Two plates of a tube bender's turning head are held exactly 132 mm apart at their outer end by this post. Its datum is the middle of its foot, with x pointing outward; the head's axis is at (-266, 86) mm. At each end two M16 screws, at y = 26 and y = -26, enter it by 19.5 mm from below and 16.5 mm from above. For light tube the operator also pushes a 40 mm tubular handle into the post along x, 96 mm above the foot, and pulls with up to 500 N at 900 mm from it. A fixed pointer ends 315 mm from the head's axis and must not be touched. The yearly number is 500, for indoor use.

A handle socket and two screws side by side call for a wide, flat section, so the post is 40 x 80 mm flat bar in S235. It is sawn, faced to 132 mm, bored and tapped.

The socket is 40.5 mm across, which lets the handle slide in by hand, and runs through the full 40 mm. About 20 mm of steel remains on each side of it. The outer corner comes to 312.5 mm from the head's axis, just inside the pointer.

The threads are 25 mm deep below but only 22 mm above. The upper holes come down beside the socket, and their drill goes 4 mm deeper than the thread. With 25 mm of thread the drill would just meet the socket; with 22 mm a thin wall stays, and the screws still have 5 mm to spare. The surface is blackened.

The part in FreeCAD (millimetres):

```python
"""Flat post."""

import FreeCAD as App
import Part
from FreeCAD import Vector

M16 = 16
CORE = {M16: 14}
POST_H = 132
FLAT_POST = (40, 80)
FLAT_POST_PITCH = 52
SOCKET_Z = 96
POST_THREADS = (25, 22)  # depth from below and from above
SOCKET_D = 40.5


def run_out(d):
    """How much deeper than its thread a blind hole is drilled."""
    return 2 * (d - CORE[d])


def blind_thread(d, depth):
    r, floor = CORE[d] / 2, -depth - run_out(d)
    thread = Part.makeCylinder(d / 2, depth, Vector(0, 0, -depth))
    core = Part.makeCylinder(r, run_out(d), Vector(0, 0, floor))
    tip = Part.makeCone(0, r, 0.36 * r, Vector(0, 0, floor - 0.36 * r))
    return thread.multiFuse([core, tip])


def tap_both_ends(body, length, below, above, places=((0, 0),)):
    holes = []
    for x, y in places:
        hole = blind_thread(*below)
        hole.Placement = App.Placement(Vector(x, y, 0), App.Rotation(Vector(1, 0, 0), 180))
        holes.append(hole)
    for x, y in places:
        holes.append(blind_thread(*above).translated(Vector(x, y, length)))
    return body.cut(holes)


post = Part.makeBox(*FLAT_POST, POST_H, Vector(-FLAT_POST[0] / 2, -FLAT_POST[1] / 2, 0))
# takes the handle for direct drive
socket = Part.makeCylinder(SOCKET_D / 2, 2 * FLAT_POST[0], Vector(-FLAT_POST[0], 0, SOCKET_Z), Vector(1, 0, 0))
post = post.cut(socket)
post = tap_both_ends(post, POST_H, (M16, POST_THREADS[0]), (M16, POST_THREADS[1]), [(0, FLAT_POST_PITCH / 2), (0, -FLAT_POST_PITCH / 2)])

result = post
Part.show(result)
```
